At OFF with the door open, the line straps of a 600 V busway plug-in unit stay live, and a 12 mm finger must not reach them from above or from three sides; the switch's hood closes the fourth, 92.8 mm from the busway's centreline. Measured from that centreline, from the middle phase's lane and from the inside of the steel back, three insulating posts 30.5 mm high have cored holes for 4.8 mm screws at 57.15/−111, 19.05/31 and −19.05/111 mm; live metal begins at −49 mm, spreads 92.5 mm to each side and rises to 29.4 mm, and hot arc gas leaves the hood from 35.5 mm up. A steel bridge stands at −70.7 mm and a steel frame 125 mm to one side; the air is dry, up to 40 °C, and 1,000 units are built a year.

The live straps need a lid and three skirts, which is a flat blank with three folds. I die-cut it from 1.5 mm flame-retardant polycarbonate and fold it hot, so 1,000 a year need no mould.

The lid rests on the posts, 1.1 mm above the highest live screw head. Its top is at 32 mm, 3.5 mm below the gas outlets. The skirts stop 0.5 mm above the back, so no finger gets under them. The fourth edge is plain and ends 0.5 mm from the hood.

At 242 mm wide, the side skirts stand outside the screws of the outer posts and still clear the steel frame by 4 mm. The end skirt is at −68 mm, 2.7 mm from the bridge. The skirts don't meet at the corners: a gap of about 2 mm keeps the folds free of each other and is far too small for a finger.

CAD program (FreeCAD, mm):

```python
"""Line shield. Its skirts reach down to the back on three sides; the arc hood closes the fourth.

x and y count from the busway's centreline and the middle phase's lane. z = 0 is the lid's underside, 30.5 above the inside of the back.
"""

import math

import FreeCAD as App
import Part
from FreeCAD import Vector

DOOR_W = 432
SHEET = 1.5
DOOR_GAP = 3.2
X_OUT = DOOR_W / 2 - SHEET - DOOR_GAP
X_IN = X_OUT - SHEET
CLEAR = 5.5
BUS_PITCH = 38.1
STAB_X = [(1.5 - k) * BUS_PITCH for k in range(3)]
PITCH = 80
POLES = (-PITCH, 0, PITCH)
AXIS_OUT = 71
AXIS_X = X_IN - AXIS_OUT
HOOD_H = 46
SLEEVE_POST = 31
GUARD_X = (-68, AXIS_X - HOOD_H - 0.5)
GUARD_W = 242
GUARD_Z = 32


def strip(t, reach, y, height):
    """Section of a strip across the plane at y, bent at an inside radius of t."""
    way = 1 if height > 0 else -1
    inside, outside = (t, 0) if height > 0 else (0, t)
    end = height + t * (height < 0)
    x, z = reach - 2 * t, inside + way * t

    def bend_middle(r):
        return Vector(x + r * math.sqrt(0.5), y, z - way * r * math.sqrt(0.5))

    a, b = Vector(x, y, inside), Vector(reach - t, y, z)
    c, d = Vector(reach - t, y, end), Vector(reach, y, end)
    e, f = Vector(reach, y, z), Vector(x, y, outside)
    return Part.Face(Part.Wire([
        Part.Arc(a, bend_middle(t), b).toShape(),
        Part.makeLine(b, c),
        Part.makeLine(c, d),
        Part.makeLine(d, e),
        Part.Arc(e, bend_middle(2 * t), f).toShape(),
        Part.makeLine(f, a),
    ]))


def flange(t, way, reach, span, height):
    """A flange on a plate that lies on z = 0. Its outside stands at reach toward the angle way; a negative height folds it down."""
    s = strip(t, reach, span[0], height).extrude(Vector(0, span[1] - span[0], 0))
    return s.rotated(Vector(0, 0, 0), Vector(0, 0, 1), way)


GUARD_FIX = [(x, y + s * SLEEVE_POST) for x, y, s in zip(STAB_X, POLES, (-1, 1, 1))]

(x0, x1), half, bend, skirt = GUARD_X, GUARD_W / 2, 2 * SHEET, 0.5 - GUARD_Z
plate = Part.makeBox(x1 - x0 - bend, 2 * (half - bend), SHEET, Vector(x0 + bend, bend - half, 0))
plate = plate.cut([Part.makeCylinder(CLEAR / 2, SHEET, Vector(x, y, 0)) for x, y in GUARD_FIX])

result = plate.multiFuse([
    flange(SHEET, 90, half, (-x1, -x0 - bend), skirt),
    flange(SHEET, 180, -x0, (bend - half, half - bend), skirt),
    flange(SHEET, 270, half, (x0 + bend, x1), skirt),
]).removeSplitter()
Part.show(result)
```
